Please design the forearm of a handling robot, 300 a year. The datum is the face that bolts to the elbow, z forward.

- Elbow: bore 144, twelve M10 threads on a 220 circle, an 8 mm clocking pin at 110 radius.
- Front: the wrist's reducer seats at z = 504, pilot 160 reaching 22 mm in, twelve M6 on a 177 circle.
- Mastering: a pin of the gauge that finds the wrist's zero enters a 6 mm reamed hole, 8 mm deep, from outside at z = 488, on the clocking pin's side.
- Inside: a 56 mm tube spins at up to 1,540 rpm. Near the elbow it runs in a 50 x 72 x 12 bearing at z = -26 to -14, which must float endways, and a 55 x 68 x 8 seal at z = -9 to -1 that keeps the elbow's grease back.

The payload and wrist bend the root with 1.7 kN m at rest and about 4.5 kN m at the elbow drive's peak torque. A crash into the elbow's stop may bring 10 kN m. Weight loads the elbow drive. Beyond z = 150 it must stay within 210 mm diameter to enter machines.

Everything here is round and in line, so a turned casting suits it. I use A356, sand cast lying down and turned from both ends, because weight matters. Eight of the root's twelve ribs stand askew to the parting and would lock in the mould, so a ring core round the root forms the ribs and the gaps between them.

The tube is 115 mm outside with 10 mm walls. Its weakest place is where the root's ribs run out, near z = 127. There the drive's peak leaves about 4.0 kN m on 79,800 mm³, or 50 MPa. A crash leaves about 9 kN m, or 113 MPa, which only heat-treated A356 bears without bending. The bore of 95 mm clears the spinning tube by 19.5 mm.

At the root a 20 mm flange takes the M10 screws. Twelve ribs, 12 mm thick, stand inside the circle of screws and carry the bending into the tube. A short spigot centres the joint and holds an O-ring. Its bore carries the bearing, with 1 mm of endways room, and the seal.

The front flares to a 192 mm collar, which gives the reducer's pilot and M6 threads their metal.

The model, in CadQuery:

```python
"""Forearm."""

import math
import cadquery as cq

FOREARM_LENGTH = 1050
LEAD = 0.8  # lead-in chamfer
SLIP = 0.03  # play of pilots and keyed hubs, h7 in H7; it comes off the shaft
PITCH = {3: 0.5, 4: 0.7, 5: 0.8, 6: 1, 8: 1.25, 10: 1.5, 12: 1.75, 16: 2}
TAP_DRILL = {3: 2.5, 4: 3.3, 5: 4.2, 6: 5, 8: 6.8, 10: 8.5, 12: 10.2, 16: 14}
CLEARANCE = {3: 3.4, 4: 4.5, 5: 5.5, 6: 6.6, 8: 9, 10: 11, 12: 13.5, 16: 17.5, 20: 22}
TURNED_GLAND = 3
GLAND_DEPTH = 2


def polar(radius, angle):
    return radius * math.cos(math.radians(angle)), radius * math.sin(math.radians(angle))


def ring_of(count, radius):
    """Evenly spaced points; they straddle the x axis."""
    return [polar(radius, 180 / count + k * 360 / count) for k in range(count)]


B6910_OUTSIDE, B6910_WIDTH = 72, 12
ROOT_SEAL_OUTSIDE, ROOT_SEAL_WIDTH = 68, 8
# the J4 reducer: radii, and heights from its carrier's face
R4_FLANGE_R, R4_PILOT_R = 96, 80
R4_FLANGE, R4_BACK = (29, 52), 74
R4_CASE_BOLTS, R4_CASE_SCREW = ring_of(12, 88.5), 6
ZERO_HOLE = (6, 8)
BOSS_R, BOSS_FRONT = 125, 300
ROOT_SPIGOT, ROOT_BOLTS, ROOT_DOWEL = 144, ring_of(12, 110), (-110, 8)
J4_FACE = -194  # from the wrist centre
ROOT_FLANGE, ROOT_CONE, ROOT_NOSE = 20, (70, 95), (48, -32)
TUBE_R, TUBE_WALL = 57.5, 10
RIBS, RIB = 12, (88, 130, 12)  # radius at the flange, end, thickness
BELL_FLARE, BELL_BACK = 412, 452
FOREARM_END = FOREARM_LENGTH + J4_FACE - R4_FLANGE[1] - BOSS_FRONT
BELL_DEPTH = R4_BACK - R4_FLANGE[1] + 2
ROOT_BEARING_Z, ROOT_FLOAT, ROOT_SEAL_Z, ROOT_THROAT = -26, 1, -9, 62  # the bearing floats in its seat: the J4 reducer locates the tube


def outline(points):
    """A sketch through points (u, v), or (u, v, corner radius)."""
    corners = [p[:2] for p in points]
    sketch = cq.Sketch().polygon([*corners, corners[0]])
    for u, v, *radius in points:
        if radius:
            sketch = sketch.reset().vertices(cq.NearestToPointSelector((u, v, 0))).fillet(radius[0])
    return sketch.reset()


def turned(section):
    """Revolves a half section of points (radius, height) about the z axis."""
    return cq.Workplane("XZ").placeSketch(outline(section)).revolve(360, (0, 0, 0), (0, 1, 0))


def blind_holes(face, at, d, depth, core, drilled):
    """Cutters for holes with a drill's point: d wide to depth, then core wide to drilled."""
    section = [(0, 0.5), (d / 2, 0.5), (d / 2, -depth)]
    if drilled > depth:
        section += [(core / 2, -depth), (core / 2, -drilled)]
    section.append((0, -drilled - core / 2 * math.tan(math.radians(31))))
    tool = turned(section).solids().val()
    return face.pushPoints(at).eachpoint(lambda place: tool.moved(place), True)


def pilot_gland(radius, z, width):
    """The groove of an O-ring round a pilot."""
    return turned([(r, z + side * width / 2) for r, side in ((radius - GLAND_DEPTH, -1), (radius + 1, -1), (radius + 1, 1), (radius - GLAND_DEPTH, 1))])


ROOT_SPIGOT_R = (ROOT_SPIGOT - SLIP) / 2
ROOT_RING_Z = -7
ROOT_OUTSIDE = [(ROOT_NOSE[0] - 1, ROOT_NOSE[1]), (ROOT_NOSE[0], ROOT_NOSE[1] + 1), (ROOT_NOSE[0], -12), (ROOT_SPIGOT_R - 1, -12), (ROOT_SPIGOT_R, -11), (ROOT_SPIGOT_R, 0), (BOSS_R - 1, 0), (BOSS_R, 1)]
ROOT_SHOULDER_Z, ROOT_FLOOR_Z = ROOT_BEARING_Z + B6910_WIDTH + ROOT_FLOAT, ROOT_SEAL_Z + ROOT_SEAL_WIDTH
ROOT_INSIDE = [(B6910_OUTSIDE / 2 + LEAD, ROOT_NOSE[1]), (B6910_OUTSIDE / 2, ROOT_NOSE[1] + LEAD), (B6910_OUTSIDE / 2, ROOT_SHOULDER_Z), (ROOT_SEAL_OUTSIDE / 2 + LEAD, ROOT_SHOULDER_Z),
               (ROOT_SEAL_OUTSIDE / 2, ROOT_SHOULDER_Z + LEAD), (ROOT_SEAL_OUTSIDE / 2, ROOT_FLOOR_Z), (ROOT_THROAT / 2, ROOT_FLOOR_Z)]
BELL_INSIDE = [(R4_PILOT_R - 4, FOREARM_END - BELL_DEPTH), (R4_PILOT_R, FOREARM_END - BELL_DEPTH), (R4_PILOT_R, FOREARM_END - LEAD), (R4_PILOT_R + LEAD, FOREARM_END)]
FOREARM_SKIN = [(ROOT_CONE[0], ROOT_FLANGE, 6), (TUBE_R, ROOT_CONE[1], 200), (TUBE_R, BELL_FLARE, 40), (R4_PILOT_R, BELL_BACK - 1, 6), (R4_FLANGE_R, BELL_BACK, 5)]
FOREARM_CORE = [(ROOT_THROAT / 2, ROOT_FLOOR_Z + 4), (TUBE_R - TUBE_WALL + 4, 18, 10), (TUBE_R - TUBE_WALL, ROOT_CONE[1]), (TUBE_R - TUBE_WALL, BELL_FLARE + 4, 40), (R4_PILOT_R - 4, BELL_BACK + 14, 8)]


def forearm_rib():
    radius, end, thickness = RIB
    section = outline([(TUBE_R - 4, ROOT_FLANGE - 1), (radius, ROOT_FLANGE - 1), (radius, ROOT_FLANGE + 6, 8), (TUBE_R - 4, end + 10)])
    return cq.Workplane("XZ").placeSketch(section).extrude(thickness / 2, both=True)


forearm = turned([*ROOT_OUTSIDE, (BOSS_R, ROOT_FLANGE - 1), (BOSS_R - 1, ROOT_FLANGE), *FOREARM_SKIN, (R4_FLANGE_R, FOREARM_END), *BELL_INSIDE[::-1], *FOREARM_CORE[::-1], *ROOT_INSIDE[::-1]])

rib = forearm_rib()
for k in range(RIBS):
    forearm = forearm.union(rib.rotate((0, 0, 0), (0, 0, 1), k * 360 / RIBS))

forearm = forearm.cut(pilot_gland(ROOT_SPIGOT / 2, ROOT_RING_Z, TURNED_GLAND))

# root flange: screws and dowel
root_holes = cq.Workplane("XY").pushPoints(ROOT_BOLTS).circle(CLEARANCE[10] / 2).extrude(ROOT_FLANGE + 0.5)
root_dowel_hole = cq.Workplane("XY").center(ROOT_DOWEL[0], 0).circle(ROOT_DOWEL[1] / 2).extrude(ROOT_FLANGE + 0.5)
forearm = forearm.cut(root_holes).cut(root_dowel_hole)

# bell: threads for the reducer's case
bell_face = cq.Workplane("XY", origin=(0, 0, FOREARM_END))
forearm = forearm.cut(blind_holes(bell_face, R4_CASE_BOLTS, R4_CASE_SCREW, 16, TAP_DRILL[R4_CASE_SCREW], 16 + 2.5 * PITCH[R4_CASE_SCREW]))

# zero hole for a pin of the mastering gauge, reamed
zero_face = cq.Workplane(cq.Plane(origin=(-R4_FLANGE_R, 0, FOREARM_END - 16), xDir=(0, 0, 1), normal=(-1, 0, 0)))
zero_d, zero_depth = ZERO_HOLE
forearm = forearm.cut(blind_holes(zero_face, [(0, 0)], zero_d, zero_depth + 1, zero_d, zero_depth + 1))

result = forearm
```
